The left upright of a worn carrying frame joins the waist beam to a shoulder boom. Places are (x rearward, h up) from the hip axis, in mm.

- Beam's end, on the inner face: M5 at (152, 81.5) and (152, 138.5); 3 mm dowels at (152, 75.5) and (152, 144.5).
- A sliding bar passes through at (150.15, 110) in two bronze shoes, 10.7 × 47.1 over both; an M6 plunger locks it from behind.
- A cable socket with its plug, 18 across, points outward close behind the rail at (176, 73.5); the rail's foot reaches back under it as a guard.
- Back plate on the front edge: sloping from (146, 157) to (200, 374), then upright to 460; M4 screws 68, 124 and 190 up the slope and at h 428.
- Cross bars: M4 at (186.2, 289.2) and (202.6, 355.2).
- Folding rack: 6 mm pivot (168, 188), 5 mm pin (165.4, 202.8). Its side passes 1.6 outside the rail's outer face, over the lower cross bar's screw, so the cross bars' screw heads are sunk.
- Boom: upright 16 mm tube from (218, 400), axis 12 outside the inner face; cap screws M4 at (218 ± 12.5, 428 ± 20), 3 mm pin between.
- Bending: 135 N m fore-and-aft at h 230; used outdoors.
- 50 a year.

Nearly every interface lies in one side view, so the rail is a flat profile milled from 10 mm 7075-T6, with its edge holes drilled afterwards. It is anodised, as bare 7075 corrodes outdoors, most of all beside bronze and steel. Bending is fore-and-aft, so the metal stands on edge: 20 mm deep along the slope.

Two 9 mm slots lighten the slope along its middle, where bending stress is low. There the section modulus is 10 × (20³ − 9³) / 12 / 10 = 606 mm³, and 135 N m gives about 220 MPa, with no help counted from plate or pad. The lowest plate screw's hole cuts into the front edge, where the stress is about 300.

The head widens to 36 mm to take the boom's cap. Its rear flank sweeps out with a 30 mm radius, as the boom loads the rail hard just below. The tube lies 6 mm deep in a round-ended groove.

The shoes' window is 10.74 × 47.14, which leaves 0.02 a side for glue. Dowel holes are reamed 0.02 under size for a press fit.

CAD program (FreeCAD, mm):

```python
"""Rail left."""

import math
import FreeCAD as App
import Part
from FreeCAD import Vector

PITCH = {2: 0.4, 3: 0.5, 4: 0.7, 5: 0.8, 6: 1, 8: 1}
CLEAR = {2: 2.4, 3: 3.4, 4: 4.5, 5: 5.5}
SUNK_HEAD = {3: 6.72, 4: 8.96}
DOWEL_HOLE = {d: d - 0.02 for d in (3, 4, 5)}  # reamed under size, for a press fit


def sin(a):
    return math.sin(math.radians(a))


def cos(a):
    return math.cos(math.radians(a))


def tan(a):
    return math.tan(math.radians(a))


BEAM_X = 146
BEAM_T = 12
BEAM_H = 110
RAIL_Y = 112
RAIL_T = 10
TANG_W = 42
SLIDE_PLAY = 0.35  # round the sliding bar (the tang) in the beam's channel
TANG_T = 7.6
CHANNEL_T = TANG_T + 2 * SLIDE_PLAY
SHOE_WALL = 1.5
SHOE_BASE = 2.5
SHOE_PLAY = 0.05
SHOE_BOND = 0.02
SHOE_SLOT = TANG_T + 2 * SHOE_PLAY
SHOE_W = SHOE_SLOT + 2 * SHOE_WALL
RAIL_WINDOW = (SHOE_W + 2 * SHOE_BOND, TANG_W + 2 * (SHOE_PLAY + SHOE_BASE + SHOE_BOND), 2.6)
RAIL_DOWELS = (BEAM_H - 34.5, BEAM_H + 34.5)
LIPS = (BEAM_H - 28.5, BEAM_H + 28.5)
LEAN, LEAN_H, PACK_X = 14, 157, 200
UPRIGHT_H = LEAN_H + (PACK_X - BEAM_X) / tan(LEAN)
RAIL_D, RAIL_FOOT, RAIL_HEAD = 20, (138, 166, 52, 160), (236, 402, 460)
RAIL_NECK_H, RAIL_NECK_R = 388, 30  # the boom loads the rail hard under its head, so the rear flank sweeps out to the head from this height, with this radius
SLOPE_SCREWS, RAIL_SLOTS, HEAD_SCREW_H = (68, 124, 190), ((76, 116), (146, 182)), 428  # up the slope from the lower bend
CROSS_BARS = (138, 206)
CROSS_BAR_D = 14
PIVOT = (168, 188)
RACK_PIVOT_HOLE = 6.1
RACK_PIN_D = 5
RACK_PIN_R = 15
RACK_PIN_ANGLE = 100
RACK_PIN = (PIVOT[0] + RACK_PIN_R * cos(RACK_PIN_ANGLE), PIVOT[1] + RACK_PIN_R * sin(RACK_PIN_ANGLE))
BOOM_D = 16
BOOM_X = 218
BOOM_Y = 124
BOOM_H = 400
BOOM_SCREWS = [(x, y) for x in (-12.5, 12.5) for y in (-20, 20)]
BOOM_PIN_H = HEAD_SCREW_H


def up_slope(run, behind=0):
    """(x, h) so far up the leaning part of the back plate's rear face, and so far behind it."""
    return BEAM_X + run * sin(LEAN) + behind * cos(LEAN), LEAN_H + run * cos(LEAN) - behind * sin(LEAN)


def tapped(m, depth, at, way):
    """A blind tapped hole from a point along a direction, with its deeper pilot hole."""
    return [Part.makeCylinder(m / 2, depth, at, way),
            Part.makeCylinder((m - PITCH[m]) / 2, depth + 2 * PITCH[m], at, way)]


def through(radius, points):
    """Holes through the whole thickness of the rail."""
    return [Part.makeCylinder(radius, RAIL_T, Vector(x, y, 0)) for x, y in points]


def slot(a, b, width):
    """A round-ended slot along the middle of the leaning part, from a to b up the slope."""
    r, mid = width / 2, RAIL_D / 2
    p1, p2, p3, p4, p5, p6 = [Vector(*up_slope(run, behind), 0) for run, behind in (
        (a + r, mid - r), (b - r, mid - r), (b, mid), (b - r, mid + r), (a + r, mid + r), (a, mid))]
    wire = Part.Wire([Part.LineSegment(p1, p2).toShape(), Part.Arc(p2, p3, p4).toShape(),
                      Part.LineSegment(p4, p5).toShape(), Part.Arc(p5, p6, p1).toShape()])
    return Part.Face(wire).extrude(Vector(0, 0, RAIL_T))


def upright_edges(shape):
    return [e for e in shape.Edges if e.BoundBox.ZLength > RAIL_T / 2]


CROSS_BAR_SCREWS = [up_slope(run, CROSS_BAR_D / 2) for run in CROSS_BARS]


def make_rail_left():
    front, back, foot, top = RAIL_FOOT
    rear, chin, head = RAIL_HEAD
    deep = RAIL_D / cos(LEAN)
    neck = (BEAM_X + deep + (RAIL_NECK_H - LEAN_H) * tan(LEAN), RAIL_NECK_H)
    side = [(front, foot), (190, foot), (190, foot + 7), (back, foot + 10), (back, LEAN_H + (back - BEAM_X - deep) / tan(LEAN)), neck, (rear, chin),
            (rear, head), (PACK_X, head), (PACK_X, UPRIGHT_H), (BEAM_X + (top - LEAN_H) * tan(LEAN), top), (front, top)]
    outline = Part.makePolygon([Vector(x, y, 0) for x, y in side + side[:1]])
    rail = Part.Face(outline).extrude(Vector(0, 0, RAIL_T))

    # the seam of the pivot boss lies inside the rail
    pivot = Vector(*PIVOT, 0)
    boss = Part.makeCylinder(9, RAIL_T, pivot).rotated(pivot, Vector(0, 0, 1), 180)
    rail = rail.fuse(boss).removeSplitter()

    neck_mid = Vector(*neck, RAIL_T / 2)
    rail = rail.makeFillet(3.2, [e for e in upright_edges(rail) if e.CenterOfMass.distanceToPoint(neck_mid) > 0.01])
    rail = rail.makeFillet(RAIL_NECK_R, [e for e in upright_edges(rail) if e.CenterOfMass.distanceToPoint(neck_mid) < 0.01])

    width, height, radius = RAIL_WINDOW
    window = Part.makeBox(width, height, RAIL_T, Vector(BEAM_X + CHANNEL_T / 2 - width / 2, BEAM_H - height / 2, 0))
    cuts = [window.makeFillet(radius, upright_edges(window))]
    cuts += [slot(a, b, 9) for a, b in RAIL_SLOTS]
    cuts += through(7, [(BEAM_X + 4, foot + 13)])

    boom = Vector(BOOM_X, BOOM_H, BOOM_Y - RAIL_Y)
    cuts.append(Part.makeCylinder(BOOM_D / 2, 100, boom, Vector(0, 1, 0)))
    cuts.append(Part.makeSphere(BOOM_D / 2, boom, Vector(0, 1, 0)))

    cuts += through(CLEAR[5] / 2, [(BEAM_X + BEAM_T / 2, h) for h in LIPS])
    cuts += through(CLEAR[4] / 2, CROSS_BAR_SCREWS)
    for x, y in CROSS_BAR_SCREWS:
        cuts.append(Part.makeCone(SUNK_HEAD[4] / 2, 0, SUNK_HEAD[4] / 2, Vector(x, y, RAIL_T), Vector(0, 0, -1)))
    cuts += through(RACK_PIVOT_HOLE / 2, [PIVOT])
    cuts += through(DOWEL_HOLE[RACK_PIN_D] / 2, [RACK_PIN])
    cuts += through(2, [(BOOM_X + x, BOOM_PIN_H + y) for x, y in BOOM_SCREWS])
    cuts += through(DOWEL_HOLE[3] / 2, [(BOOM_X, BOOM_PIN_H)] + [(BEAM_X + BEAM_T / 2, h) for h in RAIL_DOWELS])

    cuts.append(Part.makeCylinder(3, back - BEAM_X - CHANNEL_T, Vector(back, BEAM_H, RAIL_T / 2), Vector(-1, 0, 0)))
    for run in SLOPE_SCREWS:
        cuts += tapped(4, 9.6, Vector(*up_slope(run), RAIL_T / 2), Vector(cos(LEAN), -sin(LEAN), 0))
    cuts += tapped(4, 9.6, Vector(PACK_X, HEAD_SCREW_H, RAIL_T / 2), Vector(1, 0, 0))

    for tool in cuts:
        rail = rail.cut(tool)
    return rail


result = make_rail_left()
Part.show(result)
```
